Design the open channel from which a conveyor screw picks up its soil. Measure from the screw's axis. The screw is 38 mm in diameter and goes on into a tube of 42 mm bore at the rear end; the floor should run into that bore without a step.

Left and right stand two plates with their inner faces 66.8 mm apart, the axis midway. Their upper edges lie 28 mm above the axis, but over the rearmost 28.7 mm they rise to 32.7 at the rear wall, and each has two 3.4 mm screw holes 21 mm above it, 23.7 and 81.7 mm from the rear wall. Rear and front walls are 103.6 mm apart.

Soil falls in from above over the whole width and stands at 35 degrees; none should stay lying in the corners. A stone caught by the screw can press with 63 N. Abrasive dust, and we want it replaceable. Two a year.

The screw only takes what reaches it, so the shape follows the soil: a round floor under the screw, and flanks too steep to hold anything. One strip of 1.2 mm 5052, laser-cut, flanged and rolled, does both without a seam.

The floor has an inside radius of 21 mm, the same as the tube's bore, with 2 mm of room round the screw. It spans 120 degrees, and the flanks leave it at 60 degrees to the horizontal, far over the soil's 35.

At the top each flank bends upright into a flange some 14 mm high that lies on the side plate and ends level with its edge, or up to 4.7 mm under it where the edge rises at the rear. Two 3.4 mm holes in each flange take the screws at 21 mm, about mid-height. The channel is 103.2 mm long, 0.2 short of the wall at each end, so it goes in from below, and comes out the same way when worn. That is no quick job: the slide over its screws stands inside the bucket wheel, so the boom must come off its yoke's base, and the boom's outer left plate off with the wheel, before the slide can. The lid and grille over its nuts and the guard below it come off too, and the screw motor's lead, which runs under it, loses its plug and is drawn out forward.

The part in build123d (millimetres):

```python
"""Trough."""

from math import cos, radians, sin
from build123d import *

T12 = 1.21
T64 = 6.35
CLEAR = {3: 3.4, 4: 4.5, 5: 5.5, 6: 6.6}  # clearance holes
HEAD_SINK = 2.24  # ISO 10642 head, in screw diameters
BEND_R = 1.6
BOOM_IN = 70
BOOM_R = 42
MID = T64 / 2
HOPPER_X = 290
END_X = 400
TROUGH_SCREWS = [(320, 21), (378, 21)]
TAPER = [(240, BOOM_R), (325, 28)]  # where the side plates step down to the trough
BAY = BOOM_IN - MID
TUBE_BORE = 42
DOWN = (0, 0, -1)
AHEAD = (1, 0, 0)
RIGHT = (0, -1, 0)
TOP = (Align.CENTER, Align.CENTER, Align.MAX)


def at(point, way, x_dir=None):
    """A place with its z along way."""
    return Plane(origin=point, z_dir=way, x_dir=x_dir).location


def strip(thickness, *run):
    """The section of bent sheet. Its outer face starts at the origin along x; run: lengths of flats, and bends (angle, inside radius), to the left if positive."""
    point, heading = Vector(0, 0), Vector(1, 0)
    with BuildSketch() as face:
        for step in run:
            left = heading.rotate(Axis.Z, 90)
            with BuildLine():
                if isinstance(step, tuple):
                    angle, radius = step
                    centre = point + left * (radius + thickness if angle > 0 else -radius)
                    arcs = [[centre + (p - centre).rotate(Axis.Z, angle * f) for f in (0, 0.5, 1)] for p in (point, point + left * thickness)]
                    ThreePointArc(*arcs[0])
                    Line(arcs[0][2], arcs[1][2])
                    ThreePointArc(*arcs[1][::-1])
                    Line(arcs[1][0], arcs[0][0])
                    point, heading = arcs[0][2], heading.rotate(Axis.Z, angle)
                else:
                    end = point + heading * step
                    Polyline(point, end, end + left * thickness, point + left * thickness, close=True)
                    point = end
            make_face()
    return face.sketch


def drill(points, d, z=0, depth=60, way=DOWN, sink=0, bore=None, lead=0):
    """Holes from points (x, y) at height z, or (x, y, z). sink: for countersunk screws of that size; bore: (diameter, depth) of a counterbore; lead: the mouth's chamfer."""
    with Locations(*[at((*p, z)[:3], -Vector(way)) for p in points]):
        Cylinder(d / 2, depth, align=TOP, mode=Mode.SUBTRACT)
        if sink:
            Cone(d / 2, HEAD_SINK * sink / 2, (HEAD_SINK * sink - d) / 2, align=TOP, mode=Mode.SUBTRACT)
        if bore:
            Cylinder(bore[0] / 2, bore[1], align=TOP, mode=Mode.SUBTRACT)
        if lead:
            mouth = (bore[0] if bore else d) / 2
            Cone(mouth, mouth + lead, lead, align=TOP, mode=Mode.SUBTRACT)


def trough_run():
    """Flange, flank, round bottom, flank, flange: the flanks rise at 30 degrees to the bay's plates."""
    outer, corner = TUBE_BORE / 2 + T12, BEND_R + T12
    flank = (BAY / 2 - outer * sin(radians(60)) - corner * (1 - cos(radians(30)))) / cos(radians(60))
    flange = TAPER[1][1] + outer * cos(radians(60)) - flank * sin(radians(60)) - corner * sin(radians(30))
    return flange, (30, BEND_R), flank, (120, TUBE_BORE / 2), flank, (30, BEND_R), flange


TROUGH_X, TROUGH_L = HOPPER_X + T64 + 0.2, END_X - HOPPER_X - T64 - 0.4

with BuildPart() as trough:
    extrude(Plane.YZ * (Pos(-BAY / 2, TAPER[1][1]) * Rot(0, 0, -90) * strip(T12, *trough_run())), TROUGH_L, dir=AHEAD)
    drill([(x - TROUGH_X, BAY / 2, z) for x, z in TROUGH_SCREWS], CLEAR[3], depth=BAY, way=RIGHT)

result = trough.part
```
